- **Quantity:** 1,000 a year.
- **Purpose:** lead three lines into a bottle of solvent or acid and seal on its rim, inside a turning screw ring.
- **Datum:** underside of the ring's shoulder, cap closed, up positive.
- **Ring:** 77.2 mm bore under the datum; opening 69.6 up to +3. Its three catches have tips on 67.4 at +1.8 to +1.9, then slope out at 45°. Hang on them with 0.5 to 1 mm end play; snap in and out by hand.
- **Rim:** crest 72 mm across, at −8.4.
- **Seal spring:** silicone O-ring 68 × 4, squeezed 10 to 20% at 1.5 N m, never wetted.
- **Ports:** one GL 32 (31.7 × 4) passing 20 mm; two GL 18 (17.8 × 3) passing 12.7 mm. Nuts 40 and 25 mm across must clear each other and the ring.
- **Loads:** 550 N clamp, 20 N port push; 0 to 110 °C, autoclave 121 °C.
- **Cleaning:** every wetted face by brush.

Solvents, acids and 121 °C point to PTFE. It can't be injection moulded, so the round faces are turned from rod in one chucking and the necks milled from the solid.

A 0.5 mm lip with an R1 bead meets the rim at 72 mm. The O-ring sits behind it in a 3.4 mm groove, squeezed 15%, dry and directly over the bead. The groove's round root lets the lip flex and a brush in.

Above it, a 76.5 mm flange takes the ring's clamp. A 67.2 mm waist runs inside the catches with 0.2 mm play, and the 69 mm disc overlaps them by 0.8 mm a side. Its 45° underside matches their ramps, so it can be pressed out.

The large neck stands 18 mm off centre and the small ones 24.5 mm, leaving 4.4 mm between nuts. The disc's top is 2 mm above the closed ring, so nuts pass over it. Straight 21 and 13 mm bores clear probe and tubes.

The part in CadQuery (millimetres):

```python
"""Distributor body; z = 0 is the disc's top face, 5 mm above the brief's datum with the cap closed.

CEILING, CATCH_Z and DISC_Z count from the ring's mouth, with the body hanging on the catches.
"""

import math
import cadquery as cq

RING_H = 44
SHOULDER_T = 3
DISC_D, DISC_PROUD, DISC_EDGE = 69, 1.2, 0.4
FLANGE_D, FLANGE_T, FLANGE_EDGE = 76.5, 4, 0.4
ORING_D, CORD = 68, 4  # soft silicone, 40 Shore A: the seal's spring, never wetted
GROOVE_W = 3.4  # the O-ring is squeezed 15% with the cap closed at 1.5 N m, and 21% at 3 N m
LIP_D, LIP_T = 75, 0.5  # elastic sealing lip
COVE_D, COVE_R = 64.8, 1  # round root of the lip, open to a brush once the O-ring is out
BEAD_R, BEAD_H, BEAD_SLOPE = 1, 0.5, 30  # seals along a line on the GLS 80 rim, under the O-ring
BORE_LEAD, BORE_SLOPE, BORE_EDGE = 0.5, 30, 0.3  # lead-in at each mouth, and the broken edge below
FLANK = 30  # DIN 168-1 round thread, each side
RELIEF, FOOT_R = 0.7, 0.3  # rounded run-out for the thread cutter at each neck's foot
OPENING_D = 69.6  # clears the disc, so that the ring can flex between its catches
CATCH = 0.8
RAMP = 45  # for the way out, under the disc and on top of the catches
SIDE_PLAY, END_PLAY = 0.2, 0.8


def tan(degrees):
    return math.tan(math.radians(degrees))


CEILING = RING_H - SHOULDER_T
CATCH_D = DISC_D - 2 * CATCH
CATCH_Z = RING_H - (OPENING_D - CATCH_D) / 2 / tan(RAMP)
DISC_Z = RING_H + DISC_PROUD
WAIST_D = CATCH_D - SIDE_PLAY
RAMP_Z = CATCH_Z - DISC_Z + CATCH / tan(RAMP)
WAIST_Z = RAMP_Z - (DISC_D - WAIST_D) / 2 / tan(RAMP)
FLANGE_Z = CEILING - END_PLAY - DISC_Z
GROOVE_Z = FLANGE_Z - FLANGE_T
LIP_Z = GROOVE_Z - GROOVE_W
UNDER_Z = LIP_Z - LIP_T
SEAL_D = ORING_D + CORD
BEAD_APEX = BEAD_H + BEAD_R / math.cos(math.radians(BEAD_SLOPE)) - BEAD_R
BEAD_FOOT = 2 * BEAD_APEX / tan(BEAD_SLOPE)


class Neck:
    def __init__(self, d, pitch, depth, crest_r, root_r, crest_z, chamfer, height, bore, offset, angles):
        self.d = d  # over the crests
        self.pitch = pitch
        self.depth = depth
        self.crest_r = crest_r
        self.root_r = root_r
        self.crest_z = crest_z  # height of the lowest crest on the outward side
        self.chamfer = chamfer
        self.height = height
        self.bore = bore
        self.offset = offset  # from the cap's axis
        self.angles = angles


GL32 = Neck(d=31.7, pitch=4, depth=1.35, crest_r=1, root_r=0.6, crest_z=0.5, chamfer=1.5, height=27, bore=21, offset=18, angles=(0,))
GL18 = Neck(d=17.8, pitch=3, depth=1, crest_r=0.75, root_r=0.5, crest_z=2.3, chamfer=0.9, height=19, bore=13, offset=24.5, angles=(120, 240))
NECKS = (GL32, GL18)


def threaded_neck(neck):
    """A solid neck on z = 0: a core with a round ridge wound on it, trimmed at foot and top."""
    core_r, apex_r = neck.d / 2 - neck.depth, neck.d / 2 + neck.crest_r
    sunk_r, base_r = core_r - 0.3, core_r - 0.02  # the root fillets end just inside the core
    half = (apex_r - base_r) * tan(FLANK)
    wide = 0.47 * neck.pitch  # short of the next turn
    start = neck.crest_z - neck.pitch
    turns = math.ceil(neck.height / neck.pitch) + 2
    helix = cq.Workplane(obj=cq.Wire.makeHelix(neck.pitch, neck.pitch, core_r))
    tooth = (
        cq.Sketch()
        .polygon([
            (sunk_r, -wide), (base_r, -wide), (base_r, -half), (apex_r, 0),
            (base_r, half), (base_r, wide), (sunk_r, wide), (sunk_r, -wide),
        ])
        .vertices("not (<X or >X or <Y or >Y)").fillet(neck.root_r).reset()
        .vertices(">X").fillet(neck.crest_r).reset()
    )
    turn = cq.Workplane("XZ").placeSketch(tooth).sweep(helix, isFrenet=True)
    ridge = cq.Workplane("XY").newObject(
        [turn.val().moved(cq.Location((0, 0, start + k * neck.pitch))) for k in range(turns)]
    )
    core = (
        cq.Workplane("XY", origin=(0, 0, start - neck.pitch))
        .cylinder((turns + 2) * neck.pitch, core_r, centered=(True, True, False))
        .rotate((0, 0, 0), (0, 0, 1), 90)  # keeps the seam clear of the joints between turns
    )
    top_r = neck.d / 2 - neck.chamfer
    envelope = (
        cq.Workplane("YZ")
        .polyline([(0, RELIEF), (apex_r, RELIEF), (apex_r, neck.height - (apex_r - top_r)), (top_r, neck.height), (0, neck.height)])
        .close()
        .revolve(360, (0, 0), (0, 1))
    )
    # Foot, as thick as the core and rounded into the disc
    foot = (
        cq.Workplane("YZ")
        .moveTo(0, RELIEF)
        .lineTo(core_r, RELIEF)
        .lineTo(core_r, FOOT_R)
        .tangentArcPoint((FOOT_R, -FOOT_R))
        .lineTo(0, 0)
        .close()
        .revolve(360, (0, 0), (0, 1))
    )
    return core.union(ridge).intersect(envelope).union(foot)


# Bead, sealing lip, O-ring groove, flange, waist, ramp and disc
# The lip lies flat, as turned and as closed at 1.5 N m; off the bottle the O-ring flares it by 0.3
section = (
    cq.Sketch()
    .polygon([
        (0, UNDER_Z), ((SEAL_D - BEAD_FOOT) / 2, UNDER_Z), (SEAL_D / 2, UNDER_Z - BEAD_APEX), ((SEAL_D + BEAD_FOOT) / 2, UNDER_Z),
        (LIP_D / 2, UNDER_Z), (LIP_D / 2, LIP_Z), (ORING_D / 2, LIP_Z), (ORING_D / 2, GROOVE_Z),
        (FLANGE_D / 2, GROOVE_Z), (FLANGE_D / 2, FLANGE_Z), (WAIST_D / 2, FLANGE_Z), (WAIST_D / 2, WAIST_Z),
        (DISC_D / 2, RAMP_Z), (DISC_D / 2, -DISC_EDGE), (DISC_D / 2 - DISC_EDGE, 0), (0, 0), (0, UNDER_Z),
    ])
    .vertices("<Y").fillet(BEAD_R).reset()
    .vertices(">X").chamfer(FLANGE_EDGE).reset()
    .push([(ORING_D / 2, LIP_Z + COVE_R)])
    .slot(ORING_D - COVE_D - 2 * COVE_R, 2 * COVE_R, mode="s")
    .reset()
)
body = cq.Workplane("XZ").placeSketch(section).revolve(360, (0, 0), (0, 1))

# Necks and their bores
for neck in NECKS:
    r = neck.bore / 2
    stub = threaded_neck(neck).translate((neck.offset, 0, 0))
    bore = (
        cq.Workplane("XZ")
        .polyline([
            (0, UNDER_Z), (r + BORE_EDGE, UNDER_Z), (r, UNDER_Z + BORE_EDGE),
            (r, neck.height - BORE_LEAD), (r + BORE_LEAD * tan(BORE_SLOPE), neck.height), (0, neck.height),
        ])
        .close()
        .revolve(360, (0, 0), (0, 1))
        .translate((neck.offset, 0, 0))
    )
    for angle in neck.angles:
        body = body.union(stub.rotate((0, 0, 0), (0, 0, 1), angle))
        body = body.cut(bore.rotate((0, 0, 0), (0, 0, 1), angle))

result = body
```
